We need a rigid hand for a small dancing robot, in the shape of an open claw. It grips nothing, but a 10 g trinket should hang from it, and a child should be able to twist it on the arm to pose it.

Datum: centre of the arm's flat end, z pointing away from the arm, mm. The arm's end is 16.4 (x) by 26 (y). It has a 7.6 hole through a 4.4 thick wall, with a 0.45 chamfer at the mouth. The inside of the wall can be reached with a screwdriver. The robot's width limit leaves 45 beyond the arm's end.

A push of 20 N along y, 16.6 from the arm's end, is the worst load. Used indoors, handled by children. Two per robot make 600 a year.

Posing by hand asks for a round joint held by friction. A 7.2 mm stem enters the hole, and a cone above it seats in the chamfer. The stem is 4 mm long in a 4.4 mm wall, so a screw and washer from inside pull the cone tight before the stem bottoms. The screw's 2.3 mm pilot runs 10 mm deep, into the solid wrist.

The claw is PLA, printed upright on its stem, which keeps the stem round and both faces clean. The layers then lie across the bending load, so I check the stem as if it took everything: 20 N × 17.25 mm / 36 mm³ = 9.5 MPa, well below what PLA holds between layers.

The claw reaches 29.4 mm beyond the arm. Its blade is 22.4 mm wide and 6 thick, with its width along the push. A 7.8 mm eye holds the trinket's cord, which enters between the jaws through a 1.8 mm gap with a flared mouth. The cord must be soft and thicker than the gap, or it slips out when the arm hangs.

The part in build123d (millimetres):

```python
"""Claw. Origin on the wrist's seat; the jaws point to +z."""

from build123d import *

HUB_D = 7.2
HORN_PLAY = 0.2  # each side, between the stem and the arm's hole
PILOT_29 = 2.3
CLAW_T = 6
CLAW_OUTLINE = [(4.6, 4), (11.2, 11.8), (9.8, 22.6), (3.2, 29.4), (0.9, 29)]  # half width, distance from the arm's end
CLAW_EYE_D, CLAW_EYE_Z = 7.8, 16.6
JAW_FLARE, JAW_EASE = 0.8, 0.4
WRIST_D, WRIST_T, WRIST_L = 11.6, 9, 5.6
STEM_L = 4
WRIST_SEAT = 0.45  # the wrist's cone sits in this chamfer of the arm's hole
CLAW_PILOT_DEPTH = 10
UP = (Align.CENTER, Align.CENTER, Align.MIN)
DOWN = (Align.CENTER, Align.CENTER, Align.MAX)

gap, jaw_tip = CLAW_OUTLINE[-1][0], CLAW_OUTLINE[-2][0]
with BuildPart() as claw:
    with BuildSketch(Plane.YZ):
        *back, (_, mouth) = CLAW_OUTLINE
        half = [*back, (gap + JAW_FLARE, mouth), (gap, mouth - 2 * JAW_FLARE), (gap, CLAW_EYE_Z)]
        Polygon(*half, *[(-y, z) for y, z in reversed(half)], align=None)
        with Locations((0, CLAW_EYE_Z)):
            Circle(CLAW_EYE_D / 2, mode=Mode.SUBTRACT)
    extrude(amount=CLAW_T / 2, both=True)
    rims = claw.edges().group_by(Axis.X)
    chamfer([e for e in rims[0] + rims[-1] if e.geom_type == GeomType.LINE and abs(e.center().Y) > jaw_tip], 0.9)
    with Locations(Plane.YZ.offset(CLAW_T / 2) * Pos(0, CLAW_EYE_Z), Plane.YZ.offset(-CLAW_T / 2) * Pos(0, CLAW_EYE_Z) * Rot(180, 0, 0)):
        Cone(CLAW_EYE_D / 2, CLAW_EYE_D / 2 + JAW_EASE, JAW_EASE, align=DOWN, mode=Mode.SUBTRACT)
    with BuildPart(mode=Mode.PRIVATE) as wrist:
        with BuildSketch(Plane.XZ):
            with BuildLine():
                stem, cone, neck = HUB_D / 2, WRIST_SEAT + HORN_PLAY, WRIST_T / 2 - 0.2
                Polyline((neck, WRIST_L), (0, WRIST_L), (0, -STEM_L), (stem - 0.4, -STEM_L), (stem, 0.4 - STEM_L), (stem, -cone), (stem + cone + 1, 1))
                ThreePointArc((stem + cone + 1, 1), (WRIST_D / 2, WRIST_L / 2), (neck, WRIST_L))
            make_face()
        revolve(axis=Axis.Z)
        Box(WRIST_T, 2 * WRIST_D, 4 * WRIST_L, mode=Mode.INTERSECT)
    add(wrist.part)
    with Locations((0, 0, -STEM_L)):
        Cylinder(PILOT_29 / 2, CLAW_PILOT_DEPTH, align=UP, mode=Mode.SUBTRACT)

result = claw.part
```
